When a drone is folded for the van, each arm's tube is held by a clip on its neighbour. The datum is the clip's vertical pin, at mid-height.

- Pin: an M4 countersunk bolt, through a post 10 mm in diameter with end faces at z = ±16.5. Spigots 6.6 mm across stand on them, up to ±17.8.
- A 2 mm thick rubber ring lies round each spigot. The clip must squeeze it by about a quarter, so that it stays at any angle.
- Tube: 40 mm across, level, square to the clip, its axis 76 mm from the pin.
- The tube snaps in and out by hand, several times a day. It must hold against 31 N: 2 g on a 1.2 kg rotor is 23.5 N, and the rotor sits 430 mm from the folded arm's hinge, the clip only 326 mm.
- The clip can swing through 180°; parked, it lies beside the arm. A flange comes within 6.05 mm of the pin's axis.
- Sun, spray, up to 40 °C. 18,000 a year.

Jaws that snap over a tube several times a day must bend without cracking, so the clip is moulded in plain PA6; glass filling would make it stiffer and more brittle.

The seat has a radius of 20.2 mm and the mouth is 36 mm wide, so each jaw gives 2 mm to let the tube pass. The jaws are 5.8 mm thick, cored from both sides. I estimate 1.1 % strain and a grip of about 40 N, both to be tested.

At the pin the clip is a fork with 4 mm lugs, 36 mm apart inside. That leaves 1.5 mm for each 2 mm ring, the quarter squeeze asked for. The lugs' inner edges are bevelled to ride over the rings. One lug is countersunk for the bolt.

The clip is 12 mm thick and rounded to 6 mm about the pin, so it turns past the flange. Pockets on both sides leave a 2 mm web in the arm.

The part in build123d (millimetres):

```python
"""Stowage clip."""

import math
from build123d import *

DRAFT = 1
RIB_DRAFT = 0.6
OUTER_D = 40
CLIP_T = 12
CLIP_REACH = 76
CLIP_ROOT, CLIP_FORK, CLIP_THROAT, JAW_T, JAW_TIP = 22, 18, 36, 5.8, 95
JAW_CELLS, JAW_CELL_W, JAW_CELL_DEPTH = [(38, 52), (56, 70), (74, 88), (92, 106)], 2, 4  # pockets core out each jaw, in degrees from the back of the tube
CLIP_WAIST, CLIP_BACK = (31, 13.3), [(7, 22), (15, 20.2), (23, 16.8), (31, 14), (39, 13.3), (46, 13.3), (54, 14.6)]  # from the pin, half height
CLIP_BORE = 4.2
CLIP_SINK = 9
CLIP_WEB = 2
CLIP_RIB = 1.6
FORK_LEAD = (1.2, 0.7)


def tan(degrees):
    return math.tan(math.radians(degrees))


def polar(radius, degrees):
    return radius * math.cos(math.radians(degrees)), radius * math.sin(math.radians(degrees))


def inset(points, by):
    """The polygon with every side moved inward."""
    corners = [Vector(p[:2]) for p in points]
    sense = math.copysign(1, sum(a.cross(b).Z for a, b in zip(corners, corners[1:] + corners[:1])))
    moved = []
    for before, corner, after, point in zip(corners[-1:] + corners, corners, corners[1:] + corners[:1], points):
        first, second = (Vector(0, 0, sense).cross(side).normalized() for side in (corner - before, after - corner))
        shifted = corner + (first + second) * (by / (1 + first.dot(second)))
        moved.append((shifted.X, shifted.Y, *point[2:]))
    return moved


def rounded(points, radius=0):
    """A flat polygon with round corners; a third number in a point is that corner's own radius."""
    corners, arcs, ends = [Vector(p[:2]) for p in points], [], []
    for before, corner, after, point in zip(corners[-1:] + corners, corners, corners[1:] + corners[:1], points):
        own = point[2] if len(point) > 2 else radius
        back, on = (before - corner).normalized(), (after - corner).normalized()
        reach = own / tan(back.get_angle(on) / 2)
        ends.append((corner + back * reach, corner + on * reach))
        arcs.append(Edge.make_tangent_arc(ends[-1][0], -back, ends[-1][1]) if own else None)
    sides = [Edge.make_line(a[1], b[0]) for a, b in zip(ends, ends[1:] + ends[:1])]
    face = Face(Wire([edge for pair in zip(arcs, sides) for edge in pair if edge is not None]))
    return face if face.normal_at().Z > 0 else -face


def tapered(points, levels, radius=0, plane=Plane.XY):
    """One outline lofted through levels of (height, how far it is drawn in)."""
    return Solid.make_loft([(plane.offset(z) * rounded(inset(points, by), radius)).outer_wire() for z, by in levels], ruled=True)


def drafted(points, start, end, angle=DRAFT, radius=0, plane=Plane.XY):
    """A prism that narrows from its start to its end."""
    return tapered(points, [(start, 0), (end, abs(end - start) * tan(angle))], radius, plane)


def parted(points, low, high, angle=DRAFT, radius=0, plane=Plane.XY):
    """A prism that narrows both ways from the parting plane."""
    return tapered(points, [(low, -low * tan(angle)), (0, 0), (high, high * tan(angle))], radius, plane)


def peg(diameter, start, end, angle=DRAFT):
    """A round boss or core along z that narrows from its start to its end."""
    return Solid.revolve(Plane.XZ * rounded([(0, start), (diameter / 2, start), (diameter / 2 - abs(end - start) * tan(angle), end), (0, end)]), 360, Axis.Z)


def box_points(x0, x1, y0, y1):
    return [(x0, y0), (x1, y0), (x1, y1), (x0, y1)]


def clip_blank():
    """The stowage clip as moulded, about its pin; the jaws point toward -x."""
    seat, throat, half = OUTER_D / 2 + 0.2, CLIP_THROAT / 2, CLIP_T / 2
    neck = CLIP_REACH + math.sqrt(seat ** 2 - throat ** 2)
    jaw = seat + JAW_T
    side = [(-half + 0.4, CLIP_FORK), (half + 0.5, CLIP_FORK), (half + 0.5, CLIP_ROOT), (-CLIP_BACK[0][0] - 3, CLIP_ROOT, 12), (-CLIP_WAIST[0], CLIP_WAIST[1], 36),
            (-CLIP_REACH + jaw - 1, CLIP_WAIST[1], 14), (-CLIP_REACH + jaw * tan(21), jaw, jaw - 0.5), (-CLIP_REACH - jaw * tan(8), jaw, jaw - 0.5), (-neck - 3.5, throat + JAW_T - 0.6, 6),
            (-JAW_TIP + 0.5, throat + JAW_T + 1.4, 1.5), (-JAW_TIP, throat + 2.8, 1.2), (-neck - 3.5, throat, 6), (-neck, throat), (-CLIP_REACH, throat / 2)]
    cells = [inset([(-x0, low * (h0 - CLIP_RIB)), (-x0, high * (h0 - CLIP_RIB)), (-x1 - bulge * abs(high), high * (h1 - CLIP_RIB)), (-x1 - bulge * abs(low), low * (h1 - CLIP_RIB))], CLIP_RIB / 2)
             for (x0, h0), (x1, h1), bulge in zip(CLIP_BACK, CLIP_BACK[1:], (0, 0, 0, 0, 0, 3)) for low, high in ((-1, -1 / 3), (-1 / 3, 1 / 3), (1 / 3, 1))]
    inner, outer = (seat + (JAW_T + way * JAW_CELL_W) / 2 for way in (-1, 1))
    jaw_cells = [[(x - CLIP_REACH, way * z) for x, z in (polar(inner, start), polar(outer, start), polar(outer, end), polar(inner, end))] for start, end in JAW_CELLS for way in (-1, 1)]
    jaw_cells += [box_points(4.5 - JAW_TIP, 0.5 - neck, way * (throat + 2.2), way * (throat + 2.2 + JAW_CELL_W)) for way in (-1, 1)]
    bevel = [(half - FORK_LEAD[0], CLIP_FORK), (half, CLIP_FORK + FORK_LEAD[1]), (half, -CLIP_FORK - FORK_LEAD[1]), (half - FORK_LEAD[0], -CLIP_FORK)]
    with BuildPart() as clip:
        add(parted(side + [(p[0], -p[1], *p[2:]) for p in reversed(side)], -half, half, RIB_DRAFT, plane=Plane.XZ))
        with Locations(Plane.XZ.shift_origin((-CLIP_REACH, 0, 0))):
            add([peg(2 * seat, 0, way * half, -RIB_DRAFT) for way in (-1, 1)], mode=Mode.SUBTRACT)
        add([drafted(cell, way * half, way * CLIP_WEB / 2, plane=Plane.XZ) for cell in cells for way in (-1, 1)], mode=Mode.SUBTRACT)
        add([drafted(cell, way * half, way * (half - JAW_CELL_DEPTH), plane=Plane.XZ) for cell in jaw_cells for way in (-1, 1)], mode=Mode.SUBTRACT)
        with BuildSketch(Plane.YZ.offset(0.4 - half)):
            Polygon(*bevel, *[(-y, z) for y, z in reversed(bevel)], align=None)
        extrude(amount=CLIP_T, mode=Mode.SUBTRACT)
        with BuildSketch():
            Rectangle(CLIP_T, 2 * CLIP_T, align=(Align.MIN, Align.CENTER))
            Circle(half, mode=Mode.SUBTRACT)
        extrude(amount=CLIP_ROOT + 1, both=True, mode=Mode.SUBTRACT)
    return clip.part


with BuildPart() as clip:
    add(clip_blank())
    Cylinder(CLIP_BORE / 2, 2 * CLIP_ROOT, mode=Mode.SUBTRACT)
    add(peg(CLIP_SINK, CLIP_ROOT, CLIP_ROOT - 3, 45), mode=Mode.SUBTRACT)

result = clip.part
```
